Each antenna mast on a mower stands on a round seat on the plastic shell, and water must not creep under its foot to the cable hole. The mast is 60 mm across at the foot and widens by about 0.4 mm over the first 7 mm of height. Screws from below draw it down onto the seat, which is flat out to 73 mm across and rounds off beyond that, with a radius of 11 mm.

Wanted is a trim piece that is glued round the foot, hides the joint and presses a foam ring onto the seat. The ring is 65.4 mm inside, 74.4 mm outside and 4 mm thick. It sits in full sun, beside white ASA parts that it must match. 1,600 pieces a year.

The piece has to grip a slightly conical mast and hold foam at a set squeeze, all in a small visible ring. Injection moulding in white ASA gives the colour and stands the sun like the parts beside it.

The bore widens from 60.2 to 60.6 mm over its 7 mm height. It follows the mast with 0.1 mm of room for glue and also leaves the mould freely. It goes on from below, since the mast grows wider upward.

Underneath, a groove 2.8 mm deep takes the 4 mm foam. When the mast is screwed down, the inner lip, 2.2 mm wide, meets the flat of the seat and stops the squeeze at 30%, however hard the screws are turned. The outer lip, out to 80 mm, covers the foam from sun and spray. The upper outer edge is rounded by 3 mm, so water runs off.

CAD program (CadQuery, mm):

```python
"""Mast collar."""

import cadquery as cq

MAST_D = 60
COLLAR_D = 80
COLLAR_H = 7

COLLAR_GROOVE = 2.8

bore, rim = MAST_D / 2 + 0.1, COLLAR_D / 2

collar = (
    cq.Workplane("XZ")
    .polyline([
        (bore, 0),
        (bore + 2.2, 0),
        (bore + 2.4, COLLAR_GROOVE),
        (rim - 2.6, COLLAR_GROOVE),
        (rim - 2.4, 0),
        (rim, 0),
        (rim - 0.6, COLLAR_H),
        (bore + 0.2, COLLAR_H),
    ])
    .close()
    .revolve(360, (0, 0), (0, 1))
    .faces(">Z")
    .edges(cq.selectors.RadiusNthSelector(-1))
    .fillet(3)
)

result = collar
```
